This is the right-hand main member of a small robot's welded frame, and it falls 6° toward the front. Measure along its middle line from the M8 bolt of the rear spring strut. The strut comes up from below, its eye is 20.5 mm wide, and it pushes with up to 690 N. An upright 25 mm head tube for the caster stands at 411 mm. Cross tubes 25 mm square meet the inner side at 160 and 298 mm. An 18 mm grab bar enters at 72 and 384 mm, 12 mm below the line. The inner side also takes two M6 bolts at 330 and 358 mm, 12 mm above the line, and an M5 cable-clip screw at 264 mm, 3 mm above. Meltwater and salt get everywhere; 20 a year.

The strut's eye decides the section: it fits inside a 50 × 25 × 2 mm box tube, which leaves 21 mm between its walls, so the bolt is held on both sides. Strength follows easily. 690 N over the 147 mm to the first cross tube is 101 N m, and on 3,440 mm³ that is 29 MPa.

S235 tube is sawn, drilled and milled. A slot 18 mm wide in the bottom wall runs out at the tail, so the strut slides in from behind. The front end is mitred and coped to the head tube.

Grab-bar holes pass both walls. The inner wall has 9 mm holes for rivet nuts and a 10.2 mm hole for a spacer, which keeps the clip screw from crushing the tube. Water leaves by the slot and by an 8.2 mm hole near the low front end.

The model, in FreeCAD:

```python
"""Right rail."""

import math
import FreeCAD as App
import Part
from FreeCAD import Vector

CLEAR = {3: 3.4, 4: 4.5, 5: 5.5, 6: 6.6, 8: 9}  # clearance holes
RAIL_W, RAIL_H, TUBE_WALL, TUBE_CORNER = 25, 50, 2, 1.5  # the corner radius is given in walls
RAIL_SLOPE, RAIL_TAIL, RAIL_END_R = 6, 28, 20
STRUT_TOP = (103, 368)
STRUT_HOLE, STRUT_SLOT_W, STRUT_SLOT_END = 8.2, 18, 16
HEAD_X = 512
HEAD_D = 25
COPE = 7
HANDLE_D = 18
HANDLE_AT = (72, 384)
HANDLE_DROP = 12
FOOT_BOLTS, FOOT_NUT_D = [(330, 12), (358, 12)], 9  # along and above the rail's middle
CLIP_SCREW = (264, 3)
CLIP_SPACER_HOLE = 10.2
RAIL_DRAIN = 22  # behind the head tube's axis, at the low end of the bottom wall
HEAD_ALONG = (HEAD_X - STRUT_TOP[0]) / math.cos(math.radians(RAIL_SLOPE))


def bar(w, h, r):
    """A bar along the rail, its long edges rounded."""
    box = Part.makeBox(RAIL_TAIL + HEAD_ALONG, w, h, Vector(-RAIL_TAIL, -w / 2, -h / 2))
    return box.makeFillet(r, [e for e in box.Edges if e.BoundBox.XLength > 1])


def holes(places, d, start, direction, depth):
    """Cylinders across the rail, at places along and above its middle."""
    return [Part.makeCylinder(d / 2, depth, Vector(x, start, z), direction) for x, z in places]


def box_section(w, h, wall=TUBE_WALL):
    outer = bar(w, h, TUBE_CORNER * wall)
    return outer.cut(bar(w - 2 * wall, h - 2 * wall, (TUBE_CORNER - 1) * wall))


side = -1

tube = box_section(RAIL_W, RAIL_H)
half = RAIL_H / 2
outline = Part.makeBox(RAIL_TAIL + HEAD_ALONG, 2 * RAIL_W, RAIL_H, Vector(-RAIL_TAIL, -RAIL_W, -half))
tail_edges = [e for e in outline.Edges
              if e.BoundBox.YLength > 1 and abs(e.CenterOfMass.x + RAIL_TAIL) < 0.01 and e.BoundBox.ZLength < 1]
tube = tube.common(outline.makeFillet(RAIL_END_R, tail_edges))

for places, d in (
    ([(0, 0)], STRUT_HOLE),
    ([(s, -HANDLE_DROP) for s in HANDLE_AT], HANDLE_D + 0.4),
    ([CLIP_SCREW], CLEAR[5]),
):
    for hole in holes(places, d, -RAIL_W, Vector(0, 1, 0), 2 * RAIL_W):
        tube = tube.cut(hole)

for places, d in ((FOOT_BOLTS, FOOT_NUT_D), ([CLIP_SCREW], CLIP_SPACER_HOLE)):  # in the inner wall
    for hole in holes(places, d, 0, Vector(0, -side, 0), RAIL_W):
        tube = tube.cut(hole)

# the strut passes the bottom wall, and meltwater leaves by it
r = STRUT_SLOT_W / 2
a, b = Vector(-2 * RAIL_TAIL, -r, 0), Vector(STRUT_SLOT_END, -r, 0)
c, d = Vector(STRUT_SLOT_END, r, 0), Vector(-2 * RAIL_TAIL, r, 0)
slot = Part.Wire([
    Part.LineSegment(a, b).toShape(),
    Part.Arc(b, Vector(STRUT_SLOT_END + r, 0, 0), c).toShape(),
    Part.LineSegment(c, d).toShape(),
    Part.LineSegment(d, a).toShape(),
])
tube = tube.cut(Part.Face(slot).extrude(Vector(0, 0, -RAIL_H)))
tube = tube.cut(Part.makeCylinder(STRUT_HOLE / 2, RAIL_H, Vector(HEAD_ALONG - RAIL_DRAIN, 0, 0), Vector(0, 0, -1)))

# mitred and coped to the upright head tube
head = App.Placement(Vector(HEAD_ALONG, 0, 0), App.Rotation(Vector(0, 1, 0), -RAIL_SLOPE)).toMatrix()
mitre = Part.makeBox(2 * COPE, 2 * RAIL_W, 2 * RAIL_H, Vector(-COPE, -RAIL_W, -RAIL_H))
cope = Part.makeCylinder(HEAD_D / 2, 2 * RAIL_H, Vector(0, 0, -RAIL_H))
tube = tube.cut(mitre.transformed(head)).cut(cope.transformed(head))

result = tube.removeSplitter()
Part.show(result)
```
